Please design the support for a grill's loose 0.25 kg plate. Datum: centre of the post's top face, z up.

The post is 26 × 66 mm, with M3 threads at (±6, ±17). On top of your part goes the heater's flange, 26 × 54 mm. Its two collars, 7.5 mm across, reach 1.3 mm down at (±6, 0).

The plate's flat underside lies at z = 23.2 and spans 226 × 91 mm. Its skirt surrounds that, 237.8 × 102.8 mm inside at z = 11.5 with 6.4 mm corner radii, leaning in 2.5° upwards.

The heater is a 6.5 mm tube centred at z = 15, with long runs at y = ±24 and round ends reaching x = ±103. It must be free to grow, but not sag onto the pans.

The plate takes 20 N anywhere on its surface, mustn't slide, and should find its place when put down about 5 mm off. The heater glows at up to 680 °C. 150,000 a year.

Next to a glowing tube only metal serves, and stainless 430 does without plating. The sheet is 1.5 mm, so the flange's 1.3 mm collars fit inside its 9 mm holes and the flange lies flat.

From the seat a 16 mm wide post rises on each side to a rail, 8 mm high and on edge, outside the heater's runs. The rails splay at 45° into the plate's corners. There they support it near its edge and stop it against the skirt. The top of each end is cut back 6 × 6 mm, a slope that leads the plate home.

With 20 N near a corner, a rail bends beside its post: 20 × 103 / 16 = 129 MPa. The load also twists the foot of the post, 111 mm from the rail's bearing end: 3 × 20 × 111 / (16 × 1.5²) = 185 MPa of shear. Stainless 430 yields at about 150 MPa in shear, and at less when hot, so the foot as drawn is too weak and would stay bent. Before it is made, the post must become 32 mm wide, right through the seat, which halves the stress to 93 MPa. A corner press still has to be tested.

Four small rests reach under the tube with 0.7 mm of air. It can grow freely and is caught if it sags. One progressive die makes the whole part.

The part in CadQuery (millimetres):

```python
"""Plate carrier. Two rails on edge bear the plate; their splayed ends slope to lead it home into its corners, and four rests catch the heater if it sags."""

import math

import cadquery as cq

COLUMN_Z = 113
HEIGHT = 143
WELL_H = 5
PLATE_WALL = 1.8
COLUMN_W = 26
LEG_X = 6
TIE_X = 6
SEAT_Y = 17
M3_CLEAR = 3.4
LEGS = [(-LEG_X, 0), (LEG_X, 0)]
SEATS = [(x, y) for x in (-TIE_X, TIE_X) for y in (-SEAT_Y, SEAT_Y)]  # screws at the carrier
TUBE_D = 6.5
HEATER_Z = 128
COLLAR_ROOM = 9
CARRIER_T, CARRIER_R, POST_W, RAIL_Y, SEAT_L, SEAT_CORNER = 1.5, 2.25, 16, 30.5, 54, 2
RAIL_X, RAIL_H, SPLAY, LEAD_IN, REST_X, REST_W, REST_Y, REST_PLAY = 97.5, 8, 18, 6, 55, 8, 20, 0.7
RAIL_TOP = HEIGHT - WELL_H - PLATE_WALL - COLUMN_Z
REST_TOP = HEATER_Z - TUBE_D / 2 - REST_PLAY - COLUMN_Z

t, r, low = CARRIER_T, CARRIER_R, RAIL_TOP - RAIL_H


def strip(x, y, z, width):
    """A sheet, t thick, that runs out from y with its underside at z, and bends up with inside radius r to the rail."""
    return (
        cq.Workplane("YZ", origin=(x, 0, 0))
        .moveTo(y, z)
        .lineTo(RAIL_Y + t / 2 - (r + t), z)
        .tangentArcPoint((r + t, r + t))
        .lineTo(RAIL_Y + t / 2, low)
        .lineTo(RAIL_Y - t / 2, low)
        .lineTo(RAIL_Y - t / 2, z + t + r)
        .tangentArcPoint((-r, -r))
        .lineTo(y, z + t)
        .close()
        .extrude(width / 2, both=True)
    )


# The rail, with its ends splayed at 45 degrees
miter = t / 2 * math.tan(math.radians(22.5))
end = t / 2 * math.sin(math.radians(45))
right = [
    (RAIL_X + miter, RAIL_Y - t / 2),
    (RAIL_X + SPLAY + end, RAIL_Y + SPLAY - end),
    (RAIL_X + SPLAY - end, RAIL_Y + SPLAY + end),
    (RAIL_X - miter, RAIL_Y + t / 2),
]
left = [(-x, y) for x, y in reversed(right)]
rail = (
    cq.Workplane("XY", origin=(0, 0, low))
    .polyline(right + left)
    .close()
    .extrude(RAIL_H)
    .edges("|Z")
    .filter(lambda e: abs(e.Center().y - (RAIL_Y + t / 2)) < 1e-4)
    .fillet(r)
    .edges("|Z")
    .filter(lambda e: abs(e.Center().y - (RAIL_Y - t / 2)) < 1e-4)
    .filter(lambda e: abs(e.Center().x) > RAIL_X)
    .fillet(r + t)
    .faces(">Z")
    .edges("<X or >X")
    .chamfer(LEAD_IN)
)

carrier = strip(0, 0, 0, POST_W).union(rail)
for x in (-REST_X, REST_X):
    carrier = carrier.union(strip(x, REST_Y, REST_TOP - t, REST_W))
carrier = carrier.mirror("XZ", union=True)

seat = (
    cq.Workplane("XY")
    .box(COLUMN_W, SEAT_L, t, centered=(True, True, False))
    .edges("|Z")
    .fillet(SEAT_CORNER)
)
collars = cq.Workplane("XY").pushPoints(LEGS).circle(COLLAR_ROOM / 2).extrude(t)
screws = cq.Workplane("XY").pushPoints(SEATS).circle(M3_CLEAR / 2).extrude(t)

result = carrier.union(seat).cut(collars).cut(screws)
```
